On a servo motor's shaft, 19 mm thick, a gear has to be held 15 mm away from the shaft's shoulder, and an M6 end screw clamps the whole stack. From the motor's mounting face the shoulder, 24 mm across, lies at 6 mm and the gear's end face, at least 36 mm across, at 21 mm; a key 6 mm wide, standing 2.5 mm proud, begins at 11 mm and runs on under the gear. It turns at up to 4200 rpm in grease, and 600 are needed a year.

A plain sleeve does it: 19 mm bore and 15 mm long, so that it fills the gap exactly and sets the gear's position.

The key starts within its length, so the sleeve needs a slot. I broach it right through, 6 mm wide and reaching 12.3 mm from the axis, because a blind slot couldn't be broached. An outside of 30 mm covers the shoulder fully and leaves 2.3 mm of wall at the slot's corners, so the ring stays closed.

It carries only the screw's end pressure and no torque, which the key takes. C45 drawn bar is enough, without hardening. It is bored and faced in one chucking and parted off a little long. The parting tool leaves no true face, so that end is then turned to length in soft jaws, parallel to the first within 0.02 mm, since any error between the end faces would tilt the gear.

The part in CadQuery (millimetres):

```python
"""Pinion spacer."""

import cadquery as cq

CHAMFER = 0.5  # lead-in on every seat and turned edge
MOTOR_PLATE_Z = 20
J5_WHEEL_Z = 42

WRIST_MOTOR_SHAFT = 19
MOTOR_SHOULDER = 6
KEYS = {19: (6, 6, 3.5)}  # DIN 6885, by shaft: width, height, depth of the seat


def keyway_top(shaft):
    _, height, depth = KEYS[shaft]
    return shaft / 2 - depth + height + 0.3


def keyway(shaft, z0, z1):
    return (
        cq.Workplane("XY", origin=(0, 0, z0))
        .box(keyway_top(shaft), KEYS[shaft][0], z1 - z0, centered=(False, True, False))
    )


PINION_FROM = J5_WHEEL_Z - 1 - MOTOR_PLATE_Z  # each wrist pinion lies between a spacer and an end washer

result = (
    cq.Workplane("XY", origin=(0, 0, MOTOR_SHOULDER))
    .circle(30 / 2)
    .circle(WRIST_MOTOR_SHAFT / 2)
    .extrude(PINION_FROM - MOTOR_SHOULDER)
    .faces("<Z or >Z")
    .edges()
    .chamfer(CHAMFER)
    .cut(keyway(WRIST_MOTOR_SHAFT, MOTOR_SHOULDER, PINION_FROM))
)
```
